We need a threaded end for a carbon tube in a robot's shin; the ankle swivels on the screw that goes into it. Twenty a year.

The tube's bore is 7.5 mm and its outside 9.525. The plug is glued in. The first swivel bearing's inner ring begins 2 mm beyond the tube's end. That bearing is 4 × 13 × 5, and the plug must touch only its inner ring, which is about 5.8 mm across and stands 0.3 mm proud of the shield round it.

The shoulder screw has a 4 mm shoulder 25 long and an M3 thread 6 long. Its head bears on the far side of the bearing pair, which is 14 mm long overall, so 11 mm of shoulder is left for the plug. Tightening must clamp the inner rings. The ankle puts up to 3.0 N m of bending across the joint.

The screw has to be held straight as well as tight, so its shoulder enters a close 4 mm bore and only its tip is threaded. The bore is 11.4 mm deep for 11 mm of shoulder. The spare 0.4 mm lets the screw clamp the bearings before it bottoms.

Outside there are three steps. A nose 6 mm across and 1 long meets the inner ring. A collar 9.5 mm across and 1 long stops on the tube's end. A spigot of 7.35 × 16 mm leaves about 0.08 mm a side for glue.

The nose is the weakest section. If it took the whole 3.0 N m without the screw's help, it would see 3,000/17 = 176 MPa, and 6061-T6 yields near 275. Plastic could not do this. It is turned from bar in two chuckings.

The model, in FreeCAD:

```python
"""Tube plug. Glued into the shin's carbon tube; takes the screw on which the ankle swivels. z = 0 is the nose's face, 2 mm beyond the tube's end; the plug runs from there toward -z, into the tube"""

import FreeCAD as App
import Part
from FreeCAD import Vector

LEAD_IN = 0.3
PIN_D = 4
SPACER_D = 6
PLUG_D, PLUG_L, PLUG_COLLAR, PLUG_NOSE, PLUG_PILOT = 7.35, 16, 9.5, 1, 11.4
PLUG_STEPS = [(SPACER_D, PLUG_NOSE), (PLUG_COLLAR, PLUG_NOSE), (PLUG_D, PLUG_L)]  # nose, collar, spigot


def rod(at, along, d, length):
    return Part.makeCylinder(d / 2, length, Vector(*at), Vector(*along))


length = sum(long for _, long in PLUG_STEPS)
rods = []
for k, (d, long) in enumerate(PLUG_STEPS):
    rods.append(rod((0, 0, -sum(before for _, before in PLUG_STEPS[:k])), (0, 0, -1), d, long))
p = rods[0].multiFuse(rods[1:]).removeSplitter()

end = [e for e in p.Edges if abs(e.BoundBox.ZMin + length) < 0.01 and abs(e.BoundBox.ZMax + length) < 0.01]
p = p.makeChamfer(LEAD_IN, end)

p = p.cut(rod((0, 0, 0), (0, 0, -1), PIN_D, PLUG_PILOT))
p = p.cut(rod((0, 0, 0), (0, 0, -1), 3, length))

result = p
Part.show(result)
```
